This door closes a tool's wall and carries a wafer pod's door away. Datum: the middle of its front face.

- Wall opening: 384 × 313, R26; leave 2 mm of air gap.
- Pod door: 365 × 307, R20. Touch only this; the pod's rim round it is level with it, and the port door can run 2 mm too far.
- Keys at x ±129 on the centreline: shaft collars 8; bearing housings with 18 mm spigots, 9 long, from behind, each held by M4 at ±15 vertically.
- Pins at (70, 105) and (−70, −105): 10 mm shanks. Round each a suction cup, 40 across and 7.5 high, must stand 1.5 proud.
- Behind: a leg with M5 screws at x 0, ±110, z −129 and −145; a rail with M3 every 25, x ±75, z 25.
- Also behind, on M4: the latch's two stops at (±67.5, 3); its screw's bearers at (−59, 52), (−59, 123), (59, 52) and (59, 76); the cover's spacers at x ±169, z −106 and 133; an earth lug at (−168, −60). On M3: two sensors at x ±25, z −1.5 and −20.5; a circuit board at x −70, z −45 and −79.

Keys and pins within 0.1. The drive pushes up to 280 N. It rides on a lift, so weight counts. 400 a year.

Everything here hangs on the positions of two keys and two pins, so I mill the door from one 6061 plate and bore and ream their seats from behind in one set-up.

It is 380 × 309 with R24 corners, 2 mm inside the opening, and 16 thick. Only a land of 363 × 301 meets the pod door. The border lies 3 back, so 1 mm of air to the pod's rim remains at full overrun.

The key housings sit in 18 mm bores, 10.5 deep, with a 9 mm hole on to the front for the shaft. Round each pin a recess 44 across and 6 deep takes the cup and leaves its lip 1.5 proud.

Five pockets in the back leave a 5 mm skin and save 1.2 kg. Full thickness stays where leg, rail and bearings are screwed on; the M5 threads are 10.5 deep and blind, so the face stays closed. It is anodised, but the threads are masked and stay bare, or the earth lug's screw would make no contact.

The model, in FreeCAD:

```python
"""Door body."""

import math

import FreeCAD as App
import Part
from FreeCAD import Vector

SIDES = (-1, 1)
Y = Vector(0, 1, 0)
PITCH = {2.5: 0.45, 3: 0.5, 4: 0.7, 5: 0.8, 6: 1, 8: 1.25, 10: 1.5}  # ISO 261 coarse
LEAD_IN = 0.5  # chamfer at the mouth of a bored seat
KEY_X = 129
KEYS, KEY_TURN = [(s * KEY_X, 0) for s in SIDES], 90
REG_PINS = [(70, 105), (-70, -105)]
DOOR_W = 380
DOOR_H = 309
DOOR_R = 24
RAIL_HOLES = range(-75, 76, 25)
STOP_D = 15
SENSOR_HOLES = [(0, s * 9.5) for s in SIDES]
FLAG_OFF = 8
ARM_X = 110
DOOR_T = 16
DOOR_SKIN = 5
DOOR_CHAMFER = 1.5
DOOR_LAND, DOOR_RELIEF = (363, 301, 19), 3  # only this land meets the pod, on its door; round it the face stays clear of the shell's rim through the overtravel
LEG_SCREWS = [(x, z) for x in (-ARM_X, 0, ARM_X) for z in (-145, -129)]
DOOR_POCKETS = [(-160, -80, 50, 140), (-44, 38, 50, 140), (102, 160, 50, 140), (-160, -102, -112, -35), (-38, 160, -112, -35)]
CUP_RECESS = 44
CUP_SINK = 6
POCKET_R = 10
KEY_COLLAR = 8
REG_SEAT = 10
KEY_SEAT = (18, 10)
KEY_BLOCK_HOLES = [(0, s * 15) for s in SIDES]
LEVER_RISE = 25
LATCH_STROKE = round(2 * LEVER_RISE * math.tan(math.radians(KEY_TURN / 2)), 2)
LATCH_PAD = (35, -28, 19)
LATCH_STOPS = [(s * (LATCH_PAD[0] + (LATCH_STROKE + STOP_D) / 2), 3) for s in SIDES]
LATCH_SCREW_Z = 64
LATCH_SPAN = 108
LATCH_BLOCK_T = 10
DRIVE_PLATE_Z = (-12, 59)
END_BLOCK_Z = (-12, 12)
DOOR_SPACERS = [(s * 169, z) for s in SIDES for z in (-106, 133)]
DOOR_EARTH = (-168, -60)
DOOR_BOARD_HOLES = [(0, s * 17) for s in SIDES]
DOOR_BOARD_AT = (-70, -62)


def on_y(points, y):
    return [Vector(x, y, z) for x, z in points]


def shifted(points, dx, dz):
    return [(x + dx, z + dz) for x, z in points]


def centred(w, h, r):
    return -w / 2, w / 2, -h / 2, h / 2, r


def prism(x0, x1, z0, z1, r, start, end):
    """A block from y = start to y = end, its corners rounded by r."""
    box = Part.makeBox(x1 - x0, end - start, z1 - z0, Vector(x0, start, z0))
    corners = [e for e in box.Edges if abs(e.tangentAt(e.FirstParameter).y) > 0.99]
    return box.makeFillet(r, corners)


def drill(points, way, d, depth):
    return [Part.makeCylinder(d / 2, depth, p, way) for p in points]


def tap(points, way, m, depth):
    """Blind threads, drilled two pitches deeper."""
    return drill(points, way, m, depth) + drill(points, way, m - PITCH[m], depth + 2 * PITCH[m])


def bore(points, way, d, depth):
    """Seats of bearings and pilots, with a lead-in."""
    r = d / 2 + LEAD_IN
    return drill(points, way, d, depth) + [Part.makeCone(r, 0, r, p, way) for p in points]


LATCH_SENSORS = [(s * LATCH_STROKE / 2, LEVER_RISE + LATCH_PAD[1] - FLAG_OFF) for s in SIDES]
DOOR_FACE = centred(DOOR_W, DOOR_H, DOOR_R)


def spots(places, points):
    """Points of a piece, at each of its places."""
    return [p for place in places for p in shifted(points, *place)]


LATCH_BLOCK_SCREWS = [(s * (LATCH_SPAN + LATCH_BLOCK_T) / 2, LATCH_SCREW_Z + z) for s, heights in zip(SIDES, (DRIVE_PLATE_Z, END_BLOCK_Z)) for z in heights]


def make_door_body():
    """Its face, keys and pins are those of SEMI E62."""
    t = DOOR_T
    door = prism(*DOOR_FACE, DOOR_RELIEF, t)
    rim = [e for e in door.Edges if abs(e.CenterOfMass.y - DOOR_RELIEF) < 1e-3]
    door = door.makeChamfer(DOOR_CHAMFER, rim)
    door = door.fuse(prism(*centred(*DOOR_LAND), 0, DOOR_RELIEF)).removeSplitter()

    door = door.cut([prism(*pocket, POCKET_R, DOOR_SKIN, t) for pocket in DOOR_POCKETS])
    door = door.cut(drill(on_y(REG_PINS, 0), Y, CUP_RECESS, CUP_SINK))
    door = door.cut(drill(on_y(REG_PINS, 0), Y, REG_SEAT, t))
    door = door.cut(drill(on_y(KEYS, 0), Y, KEY_COLLAR + 1, t))
    door = door.cut(bore(on_y(KEYS, t), -Y, KEY_SEAT[0], KEY_SEAT[1] + 0.5))
    door = door.cut(tap(on_y(LEG_SCREWS, t), -Y, 5, 10.5))
    door = door.cut(tap(on_y(LATCH_STOPS + LATCH_BLOCK_SCREWS, t), -Y, 4, 11.5))
    door = door.cut(tap(on_y(spots(KEYS, KEY_BLOCK_HOLES) + DOOR_SPACERS + [DOOR_EARTH], t), -Y, 4, 10))
    small = [(x, LEVER_RISE) for x in RAIL_HOLES] + spots(LATCH_SENSORS, SENSOR_HOLES) + shifted(DOOR_BOARD_HOLES, *DOOR_BOARD_AT)
    door = door.cut(tap(on_y(small, t), -Y, 3, 7))
    return door.removeSplitter()


result = make_door_body()
Part.show(result)
```
